Each hip pod of a walking exoskeleton hangs partly on the wearer's belt, by two spacers between a metal guard and the belt. This is the spacer.

- From the guard's face it is 13.2 mm to the belt's outer cloth. The cloth is 0.5 mm thick, and a 1 mm polypropylene stiffener lies behind it.
- The guard is 4 mm thick, with a 3.4 mm hole for an M3 screw. On the belt's side, an M3 screw with a 9 mm washer bears on the stiffener's inner face.
- A pod's pair takes up to 121 N across the spacers' axes, in either direction, so about 61 N each.
- The stiffener must not tear or creep at its holes.
- It gets sweat and rain.
- 4,000 a year.

The soft stiffener decides the shape. An M3 screw bearing directly on it would press 61 / (3 × 1) = 20 MPa into polypropylene, and with its thread. A 6 mm spigot is smooth, and with 0.7 mm of full diameter beside its chamfer it presses 61 / (6 × 0.7) = 15 MPa.

The spigot is 1.4 mm long and ends level with the stiffener's inner face, so the washer closes on the plastic. Behind it the body is 9 mm across. Its shoulder sits 0.1 mm into the cloth, which holds the layers without play.

At the guard, 61 N on a 14 mm lever is 0.85 N m. Over the 4.5 mm radius of the end face that needs about 190 N of screw tension, which an M3 gives easily.

One M3 thread runs right through the 14.7 mm length and serves both screws. The post is turned from 7075 bar, drilled, tapped and parted off, then anodised against sweat.

The model, in build123d:

```python
"""Hanger post. z points away from the wearer: the guard's face is at z = -12, and the belt's outer cloth at z = -25.2."""

import math
from build123d import *

POD_X = 181  # middle of the body to a pod's inner face
GUARD_IN = -12
HANGER_D, HANGER_SPIGOT_D, HANGER_SQUEEZE = 9, 6, 0.1
CLOTH = 0.5
LINING = 0.3
BELT_FOAM = 5
BELT_T = LINING + BELT_FOAM + CLOTH
BELT_X = 150
STIFFENER_T = 1


def chamfered(profile):
    points = []
    for k, (d, z, *size) in enumerate(profile):
        for other in (profile[k - 1], profile[(k + 1) % len(profile)]) if size else ():
            share = size[0] / math.hypot((other[0] - d) / 2, other[1] - z)
            points.append((d + (other[0] - d) * share, z + (other[1] - z) * share))
        if not size:
            points.append((d, z))
    return points


HANGER_Z = BELT_X + BELT_T - POD_X
HANGER_END = HANGER_Z - CLOTH - STIFFENER_T
HANGER_PROFILE = [(3, HANGER_END), (HANGER_SPIGOT_D, HANGER_END, 0.3), (HANGER_SPIGOT_D, HANGER_Z - HANGER_SQUEEZE), (HANGER_D, HANGER_Z - HANGER_SQUEEZE, 0.3), (HANGER_D, GUARD_IN), (3, GUARD_IN)]
profile = HANGER_PROFILE

with BuildPart() as part:
    with BuildSketch(Plane.XZ):
        Polygon(*[(d / 2, z) for d, z in chamfered(profile)], align=None)
    revolve(axis=Axis.Z)

result = part.part
```
